A 1 mm stainless hood stands in front of a labeling machine's frame, and this part keeps its face at the right distance where an M6 screw pulls it toward a post of 6063-T6 aluminium. Measured from the post's front face, the hood's inner face lies at 45 mm; the screw runs square through a 6.6 mm hole in the hood into a nut in the post's slot, which is 8.2 mm wide and centred on the screw. The screw clamps with about 4 kN, a sliding shutter's top edge stops 16 mm below the screw's axis, the air is dry and dusty, and 300 are needed a year.

The thin hood would bow inward under the screw, so the clamp force needs a solid path to the post. A plain sleeve around the screw gives it: 45 mm long, with a 6.6 mm bore.

The outside diameter is the real choice, because the sleeve straddles an open slot. At Ø14, with 0.5 mm chamfers, the end face is Ø13 and rests on 2.4 mm of metal on each side of the slot. Those two segments total about 34 mm², so 4 kN presses with 120 MPa, below the 170 MPa or so at which the post's 6063-T6 yields; the sleeve's 6061-T6 is stronger. The sleeve's radius of 7 mm leaves 9 mm to the shutter.

It is turned from bar, which makes both ends square to the bore in a simple part. The chamfers remove burrs that would mark the hood and let the screw find the bore.

The model, in CadQuery:

```python
"""Hood spacer."""

import cadquery as cq

CLEAR = {3: 3.4, 4: 4.5, 5: 5.5, 6: 6.6, 8: 9}
EDGE = 0.5  # lead-in chamfers
SHEET = 1
HOOD_DEPTH = 46
HOOD_SPACER = 14


def turned(outline):
    """Revolves (diameter, z) points about z."""
    return (
        cq.Workplane("XZ")
        .polyline([(d / 2, z) for d, z in outline])
        .close()
        .revolve(360, (0, 0), (0, 1))
    )


def sleeve_outline(bore, d, length, edge=EDGE):
    return [(bore + 2 * edge, 0), (d - 2 * edge, 0), (d, edge), (d, length - edge), (d - 2 * edge, length), (bore + 2 * edge, length), (bore, length - edge), (bore, edge)]


HOOD_SPACER_OUTLINE = sleeve_outline(CLEAR[6], HOOD_SPACER, HOOD_DEPTH - SHEET)

result = turned(HOOD_SPACER_OUTLINE)
```
